Our robot charges by driving against spring contacts on a dock: 28.8 V, up to 40 A, thousands of dockings, on damp floors. Two long contact bars carry the current, so 3,000 a year.

Each bar sits in a plastic block. Datum: the seat behind the bar, at the bar's centre. The block's rim stands 6 mm ahead of the seat, and the bar's face must be clearly proud of it. The recess is 121 mm long; its wall is 12.5 mm from the bar's centre line on one side, and live sensing contacts begin 14 mm away on the other. The seat wall is 3 mm thick, with holes for M4 × 8 screws from behind at ±38 mm. At the centre a 12 mm high window lets a 1 mm thick cable lug bear on bare metal, under an M4 × 6 screw. Nothing may break the front face.

The bar must conduct, wear slowly and hold threads, so it is brass C260, laser-cut from 10 mm plate. It is tumbled and nickel plated against damp.

The thickness does two jobs. It puts the face 10 − 6 = 4 mm ahead of the rim, and it leaves room for blind threads. The three M4 holes are 8.1 mm deep from the back, threaded for 6.1 mm, so 1.9 mm of metal keeps the front whole. Both kinds of screw reach 5 mm in: 8 less the 3 mm wall, and 6 less the 1 mm lug.

At 112 mm long the bar fills most of the recess and forgives a dock approach that is off to one side. It is 17 mm high, which leaves 14 − 8.5 = 5.5 mm to the sensing contacts. Corners are rounded 4 mm.

The middle hole takes the lug directly on the bar, with no plastic in the joint to creep and loosen it.

CAD program (CadQuery, mm):

```python
"""Long contact."""

import cadquery as cq

STRIP_T = 10
STRIP_TAP = 6.1  # depth of the threads in their backs
LONG_STRIP = (112, 17, 38, 3)


def strip_holes(size):
    """The outer two fix the strip; a long strip's middle one takes its lead."""
    pitch, count = size[2:]
    return [pitch * (k - (count - 1) / 2) for k in range(count)]


size = LONG_STRIP

strip = (
    cq.Workplane("XY")
    .box(size[0], size[1], STRIP_T, centered=(True, True, False))
    .edges("|Z")
    .fillet(4)
    .faces("<Z")
    .workplane(origin=(0, 0, 0))
    .pushPoints([(u, 0) for u in strip_holes(size)])
    .hole(4, STRIP_TAP + 2)
)

result = strip
```
